Please design the panel that closes the service opening in the side of a wheeled electrics cabinet and carries the mains inlet. Take the opening's centre as datum, x to the right and y up.

The opening is 220 wide and 192 high with 30 mm corners. M4 nuts sit in the cabinet wall at (±90, ±110). The inlet's body, 91 × 59, passes through the panel at (-5, -10). Its 8 mm flange is held by two M4 × 12 screws, 54 mm to each side of that point, and there is no room for loose nuts behind. An M5 earth stud must be joined to the inner face at (80, 40).

People pull the mains plug out here daily, in fine sanding dust. We need 30 a year.

The panel has to lap the opening, hold the inlet's screws without nuts and take an earth stud. I use S235 plate, laser-cut, because the stud can be welded to it, and powder-coat it afterwards with the stud and the inlet's two tapped holes masked.

The inlet's screws settle the thickness. An M4 × 12 through an 8 mm flange leaves 4 mm, so the plate is 4 mm thick and tapped right through, which gives nearly six turns of thread. It also stays flat when the plug is pulled.

The outline is 270 × 242, which laps the opening by 25 mm all round and leaves 11 mm from the fixing holes' centres to the upper and lower edges. Those four holes are 4.5 mm. The inlet's cut-out is 92 × 60, half a millimetre larger than the body on each side, and 6 mm of metal remains between it and each tapped hole. One corner is rounded to 45 mm, the others to 4.

The model, in CadQuery:

```python
"""Service panel."""

import cadquery as cq


def grid(xs, ys):
    return [(x, y) for x in xs for y in ys]


CLEAR = {2: 2.4, 3: 3.4, 4: 4.5, 5: 5.5, 6: 6.6, 8: 9, 10: 11}
SERVICE = (270, 242)
SERVICE_T = 4
SERVICE_HOLES = grid((-90, 90), (-110, 110))
MAINS_AT, MAINS_CUTOUT, MAINS_HOLES = (-5, -10), (92, 60), [(-54, 0), (54, 0)]
LOW = (True, True, False)


def leaf(length, width, thickness, corner):
    """A plate with one large round corner."""
    return (
        cq.Workplane("XY")
        .box(length, width, thickness, centered=LOW)
        .edges("|Z and (<X or <Y)")
        .fillet(4)
        .edges("|Z and >X and >Y")
        .fillet(corner)
    )


mains_cutout = (
    cq.Workplane("XY", origin=(*MAINS_AT, 0))
    .box(*MAINS_CUTOUT, SERVICE_T, centered=LOW)
    .edges("|Z")
    .fillet(2)
)

panel = (
    leaf(*SERVICE, SERVICE_T, 45)
    .cut(mains_cutout)
    .faces(">Z")
    .workplane(origin=(0, 0, SERVICE_T))
    .pushPoints(SERVICE_HOLES)
    .hole(CLEAR[4])
    .faces(">Z")
    .workplane(origin=(*MAINS_AT, SERVICE_T))
    .pushPoints(MAINS_HOLES)
    .hole(4)
)

result = panel
```
